This is the left outer panel of a drone's wing, 600 a year. Sizes run outward from the aircraft's centreline, aft from the leading edge and up from the flat underside. The panel starts at 195 mm against a rib of 260 mm chord and 33 mm thickness; half the span may not exceed 1,200 mm. Carbon spars, nominally 12 and 10 mm in diameter but 0.1 mm under size, lie 70 and 180 mm aft, 16.5 and 9.2 mm up, and end at 960 and 609 mm. At 490 mm, a metal frame 54 mm wide, from 57 to 203 mm aft, joins them to a boom that lifts with 64 N. An aileron runs from 611 to 899 mm; its hinge line is 205 mm aft and 6.9 mm up, with 3 mm shanks at 635, 755 and 875 mm. A separate 5 mm floor closes the underside, except at the boom's bay, which the boom's fairing covers, and at a 62 x 52 mm window for the aileron's servo, 653 mm out and 140 mm aft, which has a screwed cover. Three plastic screw pads, 20 x 8 x 6 mm, are bonded in: one in the upper face for the wing latch's catch, 199 mm out and 200 mm aft, and two for a circuit board in the boom's bay, 490 mm out, 102 and 144 mm aft, with their faces 15.5 mm up. Cables run from a plug in the rib, 122 mm aft and 14 mm up, to that board and on to the aileron's servo, 645 mm out and 150 mm aft. Flight lift reaches 64 N.

The spars carry the bending, so the panel has to hold the wing's shape, resist twist and stay light. I mould it in self-skinning rigid foam, hollow and open below. The core then draws straight down, and spars and boom frame go in from the same side. With its floor bonded on, the panel becomes a closed box on either side of the boom, though at the servo's window only the part up to the main spar stays closed; across the boom's bay, where the floor is notched, the metal frame and both spars carry the twist.

The skin is 5 mm thick, thinning to 4.5 mm over the rear spar, 3.5 mm over the circuit board's rear pad and 3.2 mm over the metal frame's two ribs. Webs between the cells, 6 mm thick at the roof and 5.1 mm at the floor, support it. The spar channels are 12.1 and 10.1 mm wide at the spars' middle, which leaves room for glue. At the boom a bay 54.5 mm wide at its top takes the metal frame. Between upright sides the foam would grip the core, so the channels and this bay open downward by 1° a side, as the cells do: the channels to 12.5 and 10.2 mm at the floor, the bay to 55.5 mm at the underside. The gap round the frame grows to 0.9 mm there, and thickened epoxy fills it.

The panel ends at 1,050 mm in a rounded tip that is part of the moulding, so there is no joint to fill. The trailing edge is 3.2 mm thick, so that foam fills it.

The aileron's bay begins 197 mm aft, about 1 mm ahead of its round nose. The walls of that bay open downward by 1° too, which takes less than 0.3 mm a side. Three 3.1 mm holes for the hinges are drilled after moulding, since they run across the mould's pull.

The model, in build123d:

```python
"""Left wing."""

import math
from functools import cache
from itertools import accumulate
from build123d import *

TAIL_Y = 599
DRAFT = math.tan(math.radians(1))
BOND = 0.1  # glue line
FIT = 0.3  # play across a moulded or laser-cut seat
GATE_ROOM = 0.5  # beside the stub of a moulding's gate
SCREW_PAD = (20, 8, 6)
LEAD = 0.5
SHEET = 2
PLY = 3
TAIL_LATCH_Z = 184  # only for the third of the LATCHES, on the aircraft's tail; it does not shape this part
SPAN, CHORD, WING_Z = 2100, 260, 237
ROOT_X, TIP_X, BOOM_X = 192, 930, 490
FOIL = [(200, 150, 22), (1, 4.5, 118), (1, 30, 22), (1, 150, 16), (1, 400, 13.1)]
FOIL_POINTS = (12, 8, 1, 5, 1, 3, 0, 6, 0, 9, 7)  # points on each flat and arc, where the section is lofted
BACK_SLOPE = sum(angle for _, _, angle in FOIL) - 180
EDGE_T = 3.2  # trailing edges are as thin as foam fills
TIP = [  # x, leading edge, trailing edge, share of the thickness
    (TIP_X, 0, 260, 1), (965, 0, 259, 1), (1000, 0, 257, 1), (1022, 1, 254, 1), (1034, 8, 251, 1),
    (1042, 22, 248, 0.99), (1047, 38, 244, 0.95), (1049, 50, 240, 0.89), (SPAN / 2, 62, 235, 0.8),
]
TIP_Z = 15.3  # the height of the leading edge, which the tip thins toward
SPARS = [(70, 16.5, 12, 60, 900), (180, 9.2, 10, 79, 530)]  # y, z, diameter, inner end, length
FOIL_WALL = 5
NOSE_CELL_Y = (20, 59)
MAIN_CELL_Y = (81, 170)
NOSE_CELLS, MAIN_CELLS = [(203, 326), (332, 456), (524, 676), (682, 834), (840, 992)], [(186, 702), (708, 847), (853, 992)]
FLOOR_Y, FLOOR_STEP, FLOOR_END = (15, 191), (616, 180), 998  # it narrows beyond the rear spar
BOOM_BAY, BOOM_RIB_INSET, BOARD_CEILING = (54, (57, 203)), 3.3, 19  # width over both ribs, from and to
JUNCTION, JUNCTION_Y, JUNCTION_Z, JUNCTION_PITCH = (30, 50), 123, 15.5, 42
LATCH_BACK = 11
LATCH_Y = 200
CATCH_PAD = 18.2
AILERON_X = (610, 900)
HINGE_Y = 205
COVE_Y = 197
HINGE_XS = (635, 755, 875)
HINGE_L = 22
HINGE_HOLE = 3.1
X, Y, Z = Vector(1, 0, 0), Vector(0, 1, 0), Vector(0, 0, 1)
CUT, KEEP = Mode.SUBTRACT, Mode.INTERSECT
ON_BASE = (Align.CENTER, Align.CENTER, Align.MIN)
FAR = 1200


def at(point, way=Z, along=None):
    """The place whose z points that way, and whose x points along."""
    return Plane(point, x_dir=along, z_dir=way).location


def both(size):
    return -size, size


def around(middle, size):
    return middle - size / 2, middle + size / 2


def peg(x, y, z, radius=3):
    """A block or pocket with round corners and draft: it has its size at the second z, and widens toward the first."""
    def rim(level, more):
        face = Face.make_rect(abs(x[1] - x[0]) + 2 * more, abs(y[1] - y[0]) + 2 * more, Plane((sum(x) / 2, sum(y) / 2, level)))
        return face.fillet_2d(radius + more, face.vertices()).outer_wire()

    return Solid.make_loft([rim(z[0], abs(z[1] - z[0]) * DRAFT), rim(z[1], 0)], True)


def rods(points, way, length, d, mode=Mode.ADD):
    """Posts, or with CUT holes, from each point that way."""
    with Locations(*[at(point, way) for point in points]):
        Cylinder(d / 2, length, align=ON_BASE, mode=mode)


def fair(rows, place):
    """The sizes at a place, on curves through the rows that never overshoot them; a row begins with its place."""
    k = min(max(sum(row[0] <= place for row in rows) - 1, 0), len(rows) - 2)

    def rate(i, j):
        i = min(max(i, 0), len(rows) - 2)
        return (rows[i + 1][j] - rows[i][j]) / (rows[i + 1][0] - rows[i][0])

    def slope(i, j):
        p, q = rate(i - 1, j), rate(i, j)
        return 2 * p * q / (p + q) if p * q > 0 else 0

    h = rows[k + 1][0] - rows[k][0]
    t = (place - rows[k][0]) / h
    return [(1 + 2 * t) * (1 - t) ** 2 * rows[k][j] + t * (1 - t) ** 2 * h * slope(k, j)
            + t * t * (3 - 2 * t) * rows[k + 1][j] + t * t * (t - 1) * h * slope(k + 1, j) for j in range(1, len(rows[0]))]


def even(rows, count):
    """Rows at even steps along a tip's outline, for a fair loft."""
    run = [0, *accumulate(math.hypot(b[0] - a[0], (b[1] - a[1] + a[2] - b[2]) / 2) for a, b in zip(rows, rows[1:]))]
    return [fair([(s, *row) for s, row in zip(run, rows)], run[-1] * k / (count - 1)) for k in range(count)]


def foil_edges(inset):
    """The wing's section from the lower trailing edge round the nose to where its straight back begins."""
    point, heading, edges = Vector(0, CHORD, 0), 180, []
    inward = lambda angle: Vector(0, math.sin(math.radians(angle)), -math.cos(math.radians(angle)))
    for flat, radius, angle in FOIL:
        end = point + X.cross(inward(heading)) * flat
        centre = end + inward(heading) * radius
        edges.append(Edge.make_line(point + inward(heading) * inset, end + inward(heading) * inset))
        edges.append(Edge.make_three_point_arc(*[centre - inward(heading - angle * k / 2) * (radius - inset) for k in range(3)]))
        heading -= angle
        point = centre - inward(heading) * radius
    return edges


def back_z(y, inset=0):
    """Height of the wing's straight back at y."""
    start = foil_edges(inset)[-1] @ 1
    return start.Z - (y - start.Y) * math.tan(math.radians(BACK_SLOPE))


def back_edge(inset, end=CHORD):
    return Edge.make_line(foil_edges(inset)[-1] @ 1, (0, end, back_z(end, inset)))


def under(edges, x):
    """What lies under a run of the section's edges, between two limits along the span."""
    ends = edges[-1] @ 1, edges[0] @ 0
    skirt = Wire.make_polygon([ends[0], *[(0, end.Y, -30) for end in ends], ends[1]], False)
    return Solid.extrude(Face(Wire([*edges, *skirt.edges()])).moved(Pos(X * x[0])), X * (x[1] - x[0]))


def under_floor(inset, x=both(FAR)):
    return under(foil_edges(inset)[:2], x)


def under_roof(inset, x=both(FAR)):
    return under([*foil_edges(inset)[6:], back_edge(inset)], x)


def stretched(x, along=1, up=1, about=(0, 0), to=(0, 0)):
    """The wing's section as one fair curve, scaled along and up about one point, which then lies at another. Its trailing edge never thins."""
    edges = [*foil_edges(0), back_edge(0)]
    points = [edge @ (k / count) for edge, count in zip(edges, FOIL_POINTS) for k in range(count)] + [edges[-1] @ 1]
    knots = [0, *accumulate((b - a).length for a, b in zip(points, points[1:]))]
    swell = [math.copysign(max(1 - up, 0) * EDGE_T / 2 * p.Y / CHORD, knot - CHORD) for p, knot in zip(points, knots)]
    points = [Vector(x, to[0] + along * (p.Y - about[0]), to[1] + up * (p.Z - about[1]) + more) for p, more in zip(points, swell)]
    return Wire([Edge.make_spline(points, parameters=knots), Edge.make_line(points[-1], points[0])])


def tip_sections():
    return [stretched(x, (rear - front) / CHORD, thick, (0, TIP_Z), (front, TIP_Z)) for x, front, rear, thick in even(TIP, 22)]


AILERON_R = back_z(HINGE_Y) / (1 + 1 / math.cos(math.radians(BACK_SLOPE)))
WING = Pos(0, 0, WING_Z)
SIDES = (1, -1)  # left, right
STUB_END, PANEL_X = around(ROOT_X, 2 * PLY)  # a plywood rib or former faces each side of a joint
BACK_UP = Z.rotate(Axis.X, -BACK_SLOPE)
LATCHES = [*[WING * at((s * (ROOT_X - LATCH_BACK), LATCH_Y, back_z(LATCH_Y)), BACK_UP, X * s) for s in SIDES],
           at((0, TAIL_Y - LATCH_BACK, TAIL_LATCH_Z), -Z, Y)]
CATCH_PADS = [latch * Pos(CATCH_PAD, 0, 0) * Rot(0, 0, 90) for latch in LATCHES]


def pad_pocket(place):
    """The pocket of a screw pad; it opens straight up or down, whichever way the pad faces."""
    floor = Face.make_rect(SCREW_PAD[0] + 2 * GATE_ROOM, SCREW_PAD[1] + 2 * FIT, Plane(place).offset(-SCREW_PAD[2]))
    for way in (Plane(place).z_dir, Z * math.copysign(1, Plane(place).z_dir.Z)):
        add(Solid.extrude(floor, way * 2 * SCREW_PAD[2]), mode=CUT)


BOOM_RIB_XS = [x - SHEET / 2 for x in around(BOOM_X, BOOM_BAY[0] - SHEET)]
BOARD_PADS = [WING * at((s * BOOM_X, y, JUNCTION_Z), -Z, X) for s in SIDES for y in around(JUNCTION_Y, JUNCTION_PITCH)]


def floor_plan(grow=0):
    """An upright prism on the outline of the left panel's floor."""
    (front, rear), (step, narrow), root = FLOOR_Y, FLOOR_STEP, PANEL_X - 10 * grow
    with BuildSketch(Plane.XY.offset(-10)) as plan:
        Polygon((root, front - grow), (FLOOR_END + grow, front - grow), (FLOOR_END + grow, narrow + grow), (step + grow, narrow + grow),
                (step + grow, rear + grow), (root, rear + grow), align=None)
        fillet([v for v in plan.vertices() if v.X > BOOM_X], 4)
    return Solid.extrude(plan.sketch.face(), Z * 30)


AILERON_HOLES = [(Vector(x, HINGE_Y, AILERON_R), -Y) for x in HINGE_XS]  # from each hinge's pin into the wing


def hinged(blank, holes):
    """A moulding with the holes for its hinges' shanks drilled in it."""
    with BuildPart() as part:
        add(blank)
        for pin, way in holes:
            rods([pin], way, HINGE_L + LEAD, HINGE_HOLE, CUT)
    return part.part


def spar_channel(y, z, d, start, length):
    """The room for a spar, out to its end: round above the spar's middle, and open below with draft."""
    half = (d + BOND) / 2
    arch = Edge.make_three_point_arc((0, y - half, z), (0, y, z + half), (0, y + half, z))
    feet = [arch @ end + Vector(0, s * DRAFT, -1) * 30 for end, s in ((1, 1), (0, -1))]
    outline = Wire([arch, *Wire.make_polygon([arch @ 1, *feet, arch @ 0], False).edges()])
    return Solid.extrude(Face(outline), X * FAR) & peg((0, start + length + 1), around(y, 3 * d), (-5, 30))


@cache
def wing_blank():
    """The left panel with its tip, as moulded: cells, spar channels and the boom's bay are open below."""
    bay_x, bay_y = around(BOOM_X, BOOM_BAY[0] + FIT), (BOOM_BAY[1][0] - FIT, BOOM_BAY[1][1] + FIT)
    with BuildPart() as cells:
        add([peg(x, y, (-5, 30), 4) for spans, y in ((NOSE_CELLS, NOSE_CELL_Y), (MAIN_CELLS, MAIN_CELL_Y)) for x in spans])
        add(peg(bay_x, bay_y, (-5, 33), 0.5))  # 0.05 wider a side than the grooves for the frame's ribs
        add(under_roof(FOIL_WALL), mode=KEEP)
        add(peg(around(BOOM_X, JUNCTION[0]), around(JUNCTION_Y, JUNCTION[1] + 10), (30, BOARD_CEILING)), mode=CUT)
        for x in BOOM_RIB_XS:
            add(under_roof(BOOM_RIB_INSET - BOND) & peg(around(x + SHEET / 2, SHEET + FIT), bay_y, (-5, 30), 0.5))
    with BuildPart() as wing:
        add(Solid.extrude(Face(stretched(TIP_X)), X * (PANEL_X - TIP_X)))
        add(Solid.make_loft(tip_sections()))
        add(peg(AILERON_X, (COVE_Y, FAR), (-5, 16), 0.5), mode=CUT)  # it has its size at the upper skin
        add(under_floor(FOIL_WALL) & floor_plan(BOND), mode=CUT)
        add(cells.part, mode=CUT)
        for spar in SPARS:
            add(spar_channel(*spar), mode=CUT)
        for pad in (CATCH_PADS[0], *BOARD_PADS[:2]):
            pad_pocket(WING.inverse() * pad)
    return wing.part


@cache
def make_left_wing():
    return hinged(wing_blank(), AILERON_HOLES)


result = make_left_wing()
```
